- 100,000 a year, for an 86 g quadcopter flown indoors by beginners.
- Job: fend the front right motor pod off walls at 1.5 m/s, about 0.10 J.
- Datum: rotor axis; z 0 on the underside of the motor's collar; x midway between its two lugs; angles anticlockwise from above.
- Lugs: 3.6 mm across, at radius 9.55 and ±30°, facing down, each with a pilot hole for a 1.4 × 8 screw from below.
- Direction of knocks: from abeam (−22°) round to straight ahead (68°).
- The collar is 20.6 mm across; the pod below it is 15 mm.
- Blades turn above z 18.5 and reach 35 mm from the axis.
- When the arms fold, the rear motor's collar, also 20.6 mm across and at the same height, comes to 45.9 mm away at −26°. Its top is at z 8, and the motor in it is 15.2 mm across.

A guard that snaps is a return, so I choose unfilled PA6, which bends a long way first. It is one moulding: a curved rim, four spokes and a root bar.

The rim spans −27° to 84°, a little beyond the knocks on both sides. It stands 36.5 mm from the axis all along, so that a flat wall meets it before the blades, which reach 35 mm. With a rim at 25 to 29.5 mm, their tips would strike 5 to 9 mm before it. The end at −27° points almost straight at the folded rear motor. At z 5 it would strike that motor's collar, so the rim is at z 10, where it passes over the collar, about 1 mm clear of the collar's top and of the motor. It also clears the folded rear guard, whose rim stays at z 5.

That saves the tips in gentle knocks only. The rim leads them by 2.3 mm, and stopping 0.10 J in so little takes about 40 N on average. The rim stands 12.3 mm above the spokes' roots, so even shared by all four that is about 100 N/mm² there, more than twice what moist PA6 bears before it yields. At 1.5 m/s the spokes give way and the tips still strike. To prevent that, the rim must lead by about 10 mm, which takes 10 N on average, and it needs curved spokes, since straight ones would lift it into the blades as they give. So wide a rim has no room over the folded rear motor unless the arms fold about 8 mm farther apart. A moulded sample must then prove it against a wall. The lead engineer must choose between that and tips that strike in hard knocks.

The rim is 1.7 mm thick, and the spokes taper from 2.3 mm at the root, where bending is greatest, to 1.6 mm. At 2 mm they would bear a third less, and above 2.4 mm they would stand out of the root bar. They rise to the rim at z 10, over 7 mm below the blades. The root bar is 2.2 mm thick and joins both lugs, so a blow on one spoke is shared by two screws. The screw heads bear at z −3.4, which leaves 4.6 mm of each screw in its lug.

The model, in FreeCAD:

```python
"""Front right guard."""

import math

import FreeCAD as App
import Part
from FreeCAD import Vector

SIDES = (1, -1)
CLEAR_D = 1.6
LUG_R = 9.55
LUG_D = 3.6
LUG_ANGLE = 30
SPOKE_D, RIM_D, ROOT_Z, RIM_Z = (2.3, 1.6), 1.7, -2.3, 10  # over the folded rear collar
ROOT_T = 2.2
GUARD_SCREW_Z = ROOT_Z - ROOT_T / 2
RIM_R, RIM_ANGLES = 36.5, (27, -84)  # radius of the rim and angles of its ends
SPOKES = ((30, 25.5), (-17, -4), (-27, -31), (-38, -62))  # angle of each spoke at the collar and on the rim
Z_AXIS = Vector(0, 0, 1)


def polar(radius, angle, z=0):
    return Vector(radius * math.cos(math.radians(angle)), radius * math.sin(math.radians(angle)), z)


def sector(r0, r1, a0, a1, z):
    middle = (a0 + a1) / 2
    edges = [
        Part.Arc(polar(r1, a0, z), polar(r1, middle, z), polar(r1, a1, z)),
        Part.LineSegment(polar(r1, a1, z), polar(r0, a1, z)),
        Part.Arc(polar(r0, a1, z), polar(r0, middle, z), polar(r0, a0, z)),
        Part.LineSegment(polar(r0, a0, z), polar(r1, a0, z)),
    ]
    return Part.Face(Part.Wire([edge.toShape() for edge in edges]))


def lugs():
    return [polar(LUG_R, side * LUG_ANGLE, GUARD_SCREW_Z) for side in SIDES]


def guard_rim():
    first, last = RIM_ANGLES
    rim = Part.makeTorus(RIM_R, RIM_D / 2, Vector(0, 0, RIM_Z), Z_AXIS, 0, 360, first - last)
    rim.rotate(Vector(0, 0, 0), Z_AXIS, last)
    # round ends
    caps = [Part.makeSphere(RIM_D / 2, polar(RIM_R, angle, RIM_Z), polar(1, angle + way * 90), 0, 90, 360)
            for angle, way in ((first, 1), (last, -1))]
    return [rim] + caps


def guard_spokes():
    """Each spoke's root under the collar and its end on the rim."""
    first, last = RIM_ANGLES
    on_rim = [first + (last - first) * k / 400 for k in range(401)]
    return [(polar(LUG_R, start, ROOT_Z), polar(RIM_R, min(on_rim, key=lambda a: abs(a - end)), RIM_Z))
            for start, end in SPOKES]


def make_guard():
    """It lies as on its collar."""
    parts = guard_rim()
    for start, end in guard_spokes():
        parts.append(Part.makeCone(SPOKE_D[0] / 2, SPOKE_D[1] / 2, (end - start).Length, start, end - start))

    bar = sector(LUG_R - 1.3, LUG_R + 1, -LUG_ANGLE - 18, LUG_ANGLE + 18, GUARD_SCREW_Z)
    bar = bar.extrude(Vector(0, 0, ROOT_T))
    corners = [e for e in bar.Edges if e.BoundBox.ZLength > ROOT_T / 2]
    parts.append(bar.makeFillet(0.5, corners))

    for lug in lugs():
        parts.append(Part.makeCylinder(LUG_D / 2, -GUARD_SCREW_Z, lug))

    guard = parts[0].multiFuse(parts[1:])
    for lug in lugs():
        guard = guard.cut(Part.makeCylinder(CLEAR_D / 2, RIM_Z, lug - Z_AXIS))
    return guard.removeSplitter()


def make_front_left_guard():
    return make_guard()


piece = make_front_left_guard()

result = piece.mirror(Vector(0, 0, 0), Vector(0, 1, 0))
Part.show(result)
```
